Needed: the uppermost length of an energy kite's tail fin, four a year. It fairs the tube that carries the tailplane.

Datum: the fin's leading edge, at the top of the length below.

- The fin's section below is a symmetrical streamline, 320 mm long and 52 mm thick. This length continues it.
- 180 mm higher it meets the flat floor of the tailplane's housing, which covers only the first 100 mm behind the leading edge. Both ends are bonded. The rest of the top lies in the open air, except for the last 45 mm, which stand in a slot 24 mm wide in the housing's tail cone.
- The tube has a diameter of 24 mm and runs upright, 90 mm behind the leading edge. It takes all bending.
- A servo's lead with its plug needs a way of at least 16 mm, 50 mm behind the leading edge.
- Side load from the air: about 90 N, spread over the surface.
- It sits 2 m behind the wing, so weight here is costly.

The tube does the structural work, so this length only has to hold its shape under 90 N and weigh little. It is a hollow PA12 print. Its wall is 1.2 mm at the leading edge, thins to 0.9 mm some 20 mm behind it and grows to 1.8 mm toward the trailing edge. A foam core with sheet would need its own ribs for the bonds at both ends.

A bulkhead 2 mm thick closes each end. The two give flat faces for the glue and pass the side load to the tube, through holes of 24.4 mm that leave 0.2 mm of adhesive all round. Between them nothing touches the tube.

A 24 mm hole in each bulkhead lets the lead and its plug through, ahead of the tube. Another hole, 150 mm behind the leading edge and in the lower bulkhead only, empties the powder from the rear of the cavity. The upper bulkhead stays shut there: the housing's floor covers only the first 100 mm, so a hole would lie open to the weather and let rain into the fin. The last 7 mm of the trailing edge is solid, since two walls and a gap wouldn't fit there.

The part in FreeCAD (millimetres):

```python
"""Fin top. The brief's datum lies at (0, -2140, 600); y runs forward and z up."""

import FreeCAD as App
import Part
from FreeCAD import Vector

BOND = 0.2
FIN_LEAD = -2140
FIN_TRAIL = -2460
FIN_THICK = 52
FIN_Z = (-318, 15, 290, 600, 780)
FIN_SPAR_D = 24
FIN_SPAR_Y = -2230
FIN_WAY_Y = -2190
FIN_WALL = 1.2


def streamline(chord, thick, blunt=1.2):
    """A four-digit aerofoil from its leading edge at the origin toward -y, closed by a blunt trailing edge."""
    fractions = [(k / 10) ** 2 for k in range(11)]
    half = lambda s: 5 * (thick - 0.3 * blunt) * (0.2969 * s**0.5 - 0.126 * s - 0.3516 * s**2 + 0.2843 * s**3 - 0.1036 * s**4) + s * blunt / 2
    points = [Vector(side * half(s), -s * chord, 0) for side, run in ((1, fractions[:0:-1]), (-1, fractions)) for s in run]
    curve = Part.BSplineCurve()
    curve.interpolate(Points=points, Parameters=[float(k) for k in range(21)])
    return Part.Wire([curve.toShape(), Part.LineSegment(points[-1], points[0]).toShape()])


def strut(rows, wall=0):
    """A streamlined body along z through rows (z, lead, trail, thickness); with wall, the room inside it."""
    wires = [
        streamline(lead - trail - 7 * wall, thick - 2 * wall, 0.6 if wall else 1.6).translated(Vector(0, lead - wall, z))
        for z, lead, trail, thick in rows
    ]
    return Part.makeLoft(wires, True)


FIN_SECTION = (FIN_LEAD, FIN_TRAIL, FIN_THICK)


def fin_length(z0, z1):
    """A hollow length of fin with a bulkhead at each end."""
    body = strut([(z0, *FIN_SECTION), (z1, *FIN_SECTION)])
    return body.cut(strut([(z0 + 2, *FIN_SECTION), (z1 - 2, *FIN_SECTION)], FIN_WALL))


def fin_ways(z0, z1):
    return [
        Part.makeCylinder(FIN_SPAR_D / 2 + BOND, z1 - z0, Vector(0, FIN_SPAR_Y, z0)),
        Part.makeCylinder(24 / 2, z1 - z0, Vector(0, FIN_WAY_Y, z0)),
        Part.makeCylinder(24 / 2, 3, Vector(0, -2290, z0)),  # lets the powder out; the upper bulkhead stays shut here against rain
    ]


k = 3

part = fin_length(*FIN_Z[k:k + 2])
for way in fin_ways(*FIN_Z[k:k + 2]):
    part = part.cut(way)

result = part
Part.show(result)
```
